Body of a wet robotic polishing head, joining the robot mount to the motor. Datum: lower rim and motor axis, cable toward +x.

- Mount on the top face, z = 88.5: 28 mm pilot, 3 mm dowel at x = -23, four M4 screws at 18 mm radius, 45 degrees off x.
- Motor, 58.4 across, z = 27.6 to 71, with a 46.4 mm dome to z = 73, held by an M60 x 1 ring 5 mm high. A 2.5 mm pin at 28 mm radius, 20 degrees, clocks it.
- Fan, 64 across, blades at z = 14.5 to 21.7. It draws cooling air down past the motor.
- 13 mm socket at x = -4.5, seated at z = 81.2 on an 8 x 4.2 peg. Wires leave through a ribbed conduit (10.2 outside, 8.3 root, 1.3 grooves) at z = 83.1.
- Two 30 x 8 dust ports at ±x, z = 9.5. Covers, curved to 76.5 mm, use M4 screws 37 degrees aside, z = 10.

Thrust 50 N; 400 yearly.

Nearly every interface is round and shares the motor's axis, so I turn the body from 6061-T6 in two chuckings, then mill the top and index round for slots and ports. Anodising protects it from the wet.

The motor bore is 58.5 mm and the barrel 63, a 2.25 mm wall. At the thread's run-out it falls to 1.4 mm, but the pad's thrust goes into the shoulder above and doesn't pass there. The skirt's 66 mm bore leaves 1 mm round the fan.

The motor stops on a shoulder at z = 71. Above it, seven slots let air in; the eighth place stays closed under the conduit. Ten lower slots lie level with the fan's blades.

The deck is 8.5 mm thick, two diameters of M4 thread. A channel 13.6 mm wide takes the wires through it and ends in a web 1.25 mm thick in the middle and 0.85 mm at the channel's corners, which sits in one groove of the conduit and holds it.

The model, in FreeCAD:

```python
"""Housing."""

import math
import FreeCAD as App
import Part
from FreeCAD import Vector

EDGE = 0.4  # broken edges and lead-ins
SNUG = 0.02  # play of the locating dowels
PRESS = 0.02  # interference of pins, hubs and plugs
MOTOR_ANGLE = 20
LOCK_THREAD_D = 60
PLUG_X = -4.5
PLUG_PEG_L = 8
PLUG_PEG_W = 4.2
PLUG_PEG_PLAY = 0.1
HOUSING_Z, HOUSING_H = 17, 88.5
LIP_D, LIP_H, GROOVE_D, GROOVE_W = 73, 1, 71, 1.5
SKIRT_D, SKIRT_TOP, CONE_TOP, BARREL_D = 76.5, 23.5, 27, 63
SKIRT_BORE, SKIRT_BORE_H = 66, 22.3
LOCK_THREAD_TOP, LOCK_RELIEF_D, LOCK_RELIEF_W = 28.3, 60.2, 2
MOTOR_BORE, MOTOR_SHOULDER, UPPER_BORE, DECK_T, PILOT_D = 58.5, 71, 52, 8.5, 28
DECK_FLOOR_T = 1.2
VENT_L, VENT_H = 18.8, 5.6
UPPER_VENT_Z, UPPER_VENT_ANGLES = 75.6, range(45, 360, 45)
LOWER_VENT_Z, LOWER_VENT_ANGLES = 18.7, range(0, 360, 36)
PORT_Z, PORT_L, PORT_H = 9.5, 30, 8
BODY_SCREW_R = 18
BODY_SCREW_ANGLES = range(45, 360, 90)
DOWEL_D = 3
DOWEL_X = -23
MOTOR_PIN_D = 2.5
MOTOR_PIN_R = 28
CHANNEL_FROM, CHANNEL_W, CHANNEL_DEPTH, CHANNEL_CORNER, WEB_X, NOTCH_D = 3, 13.6, 11.2, 2, 30.25, 8.5
COVER_SCREW_ANGLE = 37
COVER_SCREW_UP = 0.5
CONDUIT_DROP = 5.4
PLUG_SEAT_Z = HOUSING_Z + HOUSING_H - DECK_T + DECK_FLOOR_T
COVER_SCREW_ANGLES = [side + way * COVER_SCREW_ANGLE for side in (0, 180) for way in (-1, 1)]
X, Y, Z = Vector(1, 0, 0), Vector(0, 1, 0), Vector(0, 0, 1)


def polar(radius, angle):
    return radius * math.cos(math.radians(angle)), radius * math.sin(math.radians(angle))


def circle_of(radius, angles, z):
    return [Vector(*polar(radius, angle), z) for angle in angles]


def slot(centre, along, across, length, width):
    """The outline of a slot with round ends, length over all."""
    reach, side, tip = along * ((length - width) / 2), across * (width / 2), along * (width / 2)
    right, left = centre + reach, centre - reach
    return Part.Wire([
        Part.LineSegment(left - side, right - side).toShape(),
        Part.Arc(right - side, right + tip, right + side).toShape(),
        Part.LineSegment(right + side, left + side).toShape(),
        Part.Arc(left + side, left - tip, left - side).toShape(),
    ])


def half_section(points):
    """The face to revolve about Z. A point is radius and height, and a third number rounds that corner."""
    corners = [Vector(p[0], 0, p[1]) for p in points]
    edges = []
    last = corners[-1]
    for i, (point, corner) in enumerate(zip(points, corners)):
        if len(point) == 3:
            size = point[2]
            before = (corners[i - 1] - corner).normalize()
            after = (corners[(i + 1) % len(corners)] - corner).normalize()
            half = before.getAngle(after) / 2
            start = corner + before * (size / math.tan(half))
            end = corner + after * (size / math.tan(half))
            middle = corner + (before + after).normalize() * (size / math.sin(half) - size)
            edges.append(Part.LineSegment(last, start).toShape())
            edges.append(Part.Arc(start, middle, end).toShape())
            last = end
        else:
            edges.append(Part.LineSegment(last, corner).toShape())
            last = corner
    return Part.Face(Part.Wire(edges))


def housing_outside():
    lip, groove, skirt, barrel = LIP_D / 2, GROOVE_D / 2, SKIRT_D / 2, BARREL_D / 2
    under_skirt = LIP_H + GROOVE_W
    return [(lip - 0.3, 0), (lip, 0.3), (lip, LIP_H), (groove, LIP_H), (groove, under_skirt), (skirt, under_skirt),
            (skirt, SKIRT_TOP), (barrel, CONE_TOP, 1.5), (barrel, HOUSING_H - 0.3), (barrel - 0.3, HOUSING_H)]


def housing_inside():
    skirt, thread, relief, motor, upper = (d / 2 for d in (SKIRT_BORE, LOCK_THREAD_D, LOCK_RELIEF_D, MOTOR_BORE, UPPER_BORE))
    relief_top, deck = LOCK_THREAD_TOP + LOCK_RELIEF_W, HOUSING_H - DECK_T
    return [(skirt + EDGE, 0), (skirt, EDGE), (skirt, SKIRT_BORE_H, 0.4), (thread, SKIRT_BORE_H), (thread, LOCK_THREAD_TOP),
            (relief, LOCK_THREAD_TOP), (relief, relief_top), (motor + 0.2, relief_top), (motor, relief_top + 0.6), (motor, MOTOR_SHOULDER), (upper, MOTOR_SHOULDER),
            (upper, deck, 0.4), (0, deck)]


def pilot_bore():
    """Takes the flange's pilot; the motor's socket stands on its floor."""
    pilot, floor = PILOT_D / 2, PLUG_SEAT_Z - HOUSING_Z
    return [(pilot + EDGE, HOUSING_H), (pilot, HOUSING_H - EDGE), (pilot, floor), (0, floor)]


def vent_length(outside_d, x):
    """A vent's length at x from the axis: its round ends run toward the axis."""
    half = math.asin(VENT_L / outside_d) - VENT_H / outside_d
    return 2 * x * math.tan(half) + VENT_H


def make_vent(outside_d, bore):
    outlines = [slot(Vector(x, 0, 0), Y, Z, vent_length(outside_d, x), VENT_H)
                for x in (bore / 2 - 3, outside_d / 2 + 0.5)]
    return Part.makeLoft(outlines, True, True)


def conduit_channel():
    channel = Part.makeBox(WEB_X - CHANNEL_FROM, CHANNEL_W, CHANNEL_DEPTH,
                           Vector(CHANNEL_FROM, -CHANNEL_W / 2, HOUSING_H - CHANNEL_DEPTH))
    upright = [e for e in channel.Edges if e.BoundBox.ZLength > CHANNEL_DEPTH / 2]
    return channel.makeFillet(CHANNEL_CORNER, upright)


def peg_slot():
    outline = slot(Vector(PLUG_X, 0, HOUSING_H), X, Y, PLUG_PEG_L + PLUG_PEG_PLAY, PLUG_PEG_W + PLUG_PEG_PLAY)
    return Part.Face(outline).extrude(Vector(0, 0, -DECK_T - 1))


def hole(radius, depth, top):
    return Part.makeCylinder(radius, depth, top, Vector(0, 0, -1))


upper_vent, lower_vent = make_vent(BARREL_D, UPPER_BORE), make_vent(SKIRT_D, SKIRT_BORE)
housing = half_section(housing_outside() + pilot_bore() + housing_inside()[::-1]).revolve(Vector(0, 0, 0), Z, 360)

cuts = []
for vent, z, angles in ((upper_vent, UPPER_VENT_Z, UPPER_VENT_ANGLES), (lower_vent, LOWER_VENT_Z, LOWER_VENT_ANGLES)):
    for a in angles:
        cuts.append(vent.translated(Vector(0, 0, z)).rotated(Vector(0, 0, 0), Z, a))
port = Part.Face(slot(Vector(-SKIRT_D, 0, PORT_Z), Y, Z, PORT_L, PORT_H))
cuts.append(port.extrude(Vector(2 * SKIRT_D, 0, 0)))
for a in COVER_SCREW_ANGLES:
    inner_end = Vector(*polar(SKIRT_D / 2 - 8, a), PORT_Z + COVER_SCREW_UP)
    cuts.append(Part.makeCylinder(2, 8 + 1, inner_end, Vector(*polar(1, a), 0)))  # M4
# The web at the end of the channel sits in one groove of the conduit.
cuts.append(conduit_channel())
cuts.append(peg_slot())
notch = Part.Face(slot(Vector(WEB_X - 1, 0, HOUSING_H), Z, Y, 2 * CONDUIT_DROP + NOTCH_D, NOTCH_D))
cuts.append(notch.extrude(Vector(4, 0, 0)))
for top in circle_of(BODY_SCREW_R, BODY_SCREW_ANGLES, HOUSING_H):
    cuts.append(hole(2, DECK_T + 1, top))  # M4
cuts.append(hole((DOWEL_D + SNUG) / 2, DECK_T + 1, Vector(DOWEL_X, 0, HOUSING_H)))
cuts.append(hole((MOTOR_PIN_D - PRESS) / 2, HOUSING_H - MOTOR_SHOULDER,
                 Vector(*polar(MOTOR_PIN_R, MOTOR_ANGLE), HOUSING_H)))

for tool in cuts:
    housing = housing.cut(tool)

result = housing
Part.show(result)
```
